This is the body of a fanless servo motor, 169 mm long between two end shields; 3,000 are needed a year. Measured from its front face, it grips a steel stator stack of 107.16 to 107.27 mm diameter from 34 to 144 mm, against 20 N m and up to 130 °C. Each shield enters with a 106.95 mm spigot, 8 long, whose O-ring stands at 108 mm, and is held by four screws (M6 front, M5 rear) at 49 and 32 mm from the axis, turned by quarters. M8 mounting bolts with 16 mm washers lie 47.7 mm out both ways, inside a 115 mm square. On top come four M3 screws at 107.5 and 144.5 mm, 22.5 each side; a 37 × 9 lead guard across the motor at 149; an M4 earth screw at 130.6, 22.5 to one side; and four 1.6 mm plate pins at 11 and 65, 32 each side.

The stack must stay gripped when hot, and aluminium outgrows steel by about 0.12 mm in 100 K. I bore the seat to 107 mm and shrink the stack in, so about 0.01 mm of interference is left at 130 °C. The tightest fit stretches the wall to about 0.28 / 107 × 69,000 = 180 MPa, which calls for 6061-T6.

An extrusion gives the constant section: 114 mm square, with a 10 mm root radius in each corner channel to clear the bolts' washers, and shallow ribs on two sides. Away from the drilled holes, the thinnest wall over the stack is 3.5 mm. The screws sit beside the channels, where the section is thick.

The raw 105 mm bore is left standing behind the stack as a shoulder that stops it. Both mouths open to 108.5 mm, so the O-rings enter without being cut. A slot through the top lets the leads out, and a shallow milled seat gives the earth lug bare metal.

The model, in build123d:

```python
"""Housing, with z rearward from its front face and y up.

A station (_AT) is a distance behind the motor's mounting face, which lies FLANGE_T ahead of the housing's front face.
"""

import math
from build123d import *

PITCH = {2.5: 0.45, 3: 0.5, 4: 0.7, 5: 0.8, 6: 1, 20: 1.5}
POINT = 140  # carbide drills
RUN_OUT = 2  # pitches of core hole under a blind thread
SPOT_DEPTH = 0.3
FLANGE_T = 12
TIE = (49, 32)  # one of the four screws into each end of the housing
TIE_DEPTH = 13
SPIGOT_H = 8
FRAME, HOUSING_L, SHOULDER, CHANNEL_R, EDGE_R = 114, 169, 38, 10, 2
BAND_FROM, BAND_DEPTH, RIBS, RIB_PITCH, RIB_ROOT, RIB_TIP = 14, 1.5, 3, 6, 2.4, 1.6
RAW_BORE, MOUTH_D, MOUTH_L = 105, 108.5, 2  # as extruded; the lead-in at each end opens wider than the fitted O-ring
LEAD_SLOT, LEAD_SLOT_AT, LEAD_SLOT_DEPTH = (38, 10), 161, 9
PLATE_AT = 50
PLATE_RIVETS = (64, 54)
RIVET_D = 1.6
RIVET_HOLE_DEPTH = 3.3
STATOR_D = 107
SHEET = 0.5
SHEETS = 220
STACK_AT = 46
STACK = SHEET * SHEETS
BOX_AT = 138
BOX_SCREWS = (37, 45)
BOX_THREAD_L = 5.6
FRAME_EARTH_XY = (4.6, -22.5)
EARTH_THREAD_L = 5.5
EARTH_SEAT = (13.4, 10)
EARTH_RUN_OUT = 1.5  # pitches of core hole under that thread, which ends close over the stator's seat
DOWN = (Align.CENTER, Align.CENTER, Align.MAX)


def slope(degrees):
    return math.tan(math.radians(degrees))


def quarters(x, y):
    return [(x, y), (-y, x), (-x, -y), (y, -x)]


def corners_of(length, width):
    return [(a * length / 2, b * width / 2) for a, b in ((1, 1), (-1, 1), (-1, -1), (1, -1))]


def outline(corners):
    """A flat face through corners (x, y) or (x, y, radius)."""
    with BuildSketch() as face:
        with BuildLine():
            Polyline(*[c[:2] for c in corners], close=True)
        make_face()
        for radius in sorted({c[2] for c in corners if len(c) > 2}):
            spots = [Vector(c[:2]) for c in corners if c[2:] == (radius,)]
            fillet([v for v in face.vertices() if any((Vector(v) - s).length < 1e-6 for s in spots)], radius)
    flat = face.face()
    return flat if flat.normal_at().Z > 0 else -flat


def half_section(corners):
    """The same as (radius, z), ready to revolve."""
    return Plane.XZ * outline(corners)


def blind_hole(d, depth):
    """A drilled hole below z = 0, with the drill's point."""
    with BuildPart() as hole:
        revolve(half_section([(0, 0), (d / 2, 0), (d / 2, -depth), (0, -depth - d / 2 / slope(POINT / 2))]), Axis.Z)
    return hole.part


def tapped_hole(d, depth, run_out=RUN_OUT):
    """A blind thread below z = 0; the core hole runs on for run_out pitches."""
    with BuildPart() as hole:
        add(blind_hole(d - PITCH[d], depth + run_out * PITCH[d]))
        Cylinder(d / 2, depth, align=DOWN)
    return hole.part


def housing_corners():
    """The extrusion's outline: a square with a channel for the mounting bolts in each corner, and two bands of ribs on the left and on the right side."""
    flat, floor = FRAME / 2, FRAME / 2 - BAND_DEPTH
    flank = (RIB_ROOT - RIB_TIP) / 2
    quarter = [(flat, BAND_FROM - flank, 0.6), (floor, BAND_FROM, 0.4)]
    for y in (BAND_FROM + RIB_PITCH * (k + 1) for k in range(RIBS)):
        quarter += [(floor, y - RIB_ROOT / 2, 0.4), (flat, y - RIB_TIP / 2, 0.6), (flat, y + RIB_TIP / 2, 0.6), (floor, y + RIB_ROOT / 2, 0.4)]
    quarter += [(floor, SHOULDER, 1), (SHOULDER, SHOULDER, CHANNEL_R), (SHOULDER, flat, EDGE_R)]
    half = quarter + [(-x, y, r) for x, y, r in reversed(quarter)]
    return half + [(-x, -y, r) for x, y, r in half]


def facing(point, way):
    """A place whose z points that way: out of a hole, or from a screw's tip to its head."""
    return Location(Plane(point, z_dir=way))


STATOR_STOP = STACK_AT + STACK - FLANGE_T
HOUSING_BORE = [(MOUTH_D / 2, 0), (STATOR_D / 2, MOUTH_L), (STATOR_D / 2, STATOR_STOP), (RAW_BORE / 2, STATOR_STOP),
                (RAW_BORE / 2, HOUSING_L - SPIGOT_H - 1), (STATOR_D / 2, HOUSING_L - SPIGOT_H - 1), (STATOR_D / 2, HOUSING_L - MOUTH_L), (MOUTH_D / 2, HOUSING_L)]
BOX_HOLES = [(y, BOX_AT + x) for x, y in corners_of(*BOX_SCREWS)]
EARTH_HOLE = (FRAME_EARTH_XY[1], BOX_AT + FRAME_EARTH_XY[0])
EARTH_SEAT_AT = EARTH_HOLE[1] + (EARTH_SEAT[0] - EARTH_SEAT[1]) / 2
RIVET_HOLES = [(y, PLATE_AT + x) for y, x in corners_of(*PLATE_RIVETS)]

with BuildPart() as housing:
    extrude(outline(housing_corners()), HOUSING_L)
    revolve(half_section([(0, 0), *HOUSING_BORE, (0, HOUSING_L)]), Axis.Z, mode=Mode.SUBTRACT)
    with Locations(*[facing((x, y, 0), (0, 0, -1)) for x, y in quarters(*TIE)]):
        add(tapped_hole(6, TIE_DEPTH), mode=Mode.SUBTRACT)
    with Locations(*[(x, y, HOUSING_L) for x, y in quarters(*TIE)]):
        add(tapped_hole(5, TIE_DEPTH), mode=Mode.SUBTRACT)
    # top: the leads' slot, the earth lug's bare seat, and the holes for box, earth screw and rating plate
    with BuildSketch(Plane.XZ.offset(-FRAME / 2)):
        with Locations((0, LEAD_SLOT_AT - FLANGE_T)):
            SlotOverall(*LEAD_SLOT)
    extrude(amount=LEAD_SLOT_DEPTH, mode=Mode.SUBTRACT)
    with Locations(*[facing((x, FRAME / 2, at - FLANGE_T), (0, 1, 0)) for x, at in BOX_HOLES]):
        add(tapped_hole(3, BOX_THREAD_L), mode=Mode.SUBTRACT)
    with BuildSketch(Plane.XZ.offset(-FRAME / 2)):
        with Locations((EARTH_HOLE[0], EARTH_SEAT_AT - FLANGE_T)):
            SlotOverall(*EARTH_SEAT, rotation=90)
    extrude(amount=SPOT_DEPTH, mode=Mode.SUBTRACT)
    with Locations(facing((EARTH_HOLE[0], FRAME / 2 - SPOT_DEPTH, EARTH_HOLE[1] - FLANGE_T), (0, 1, 0))):
        add(tapped_hole(4, EARTH_THREAD_L, EARTH_RUN_OUT), mode=Mode.SUBTRACT)
    with Locations(*[facing((x, FRAME / 2, at - FLANGE_T), (0, 1, 0)) for x, at in RIVET_HOLES]):
        add(blind_hole(RIVET_D, RIVET_HOLE_DEPTH), mode=Mode.SUBTRACT)

result = housing.part
```
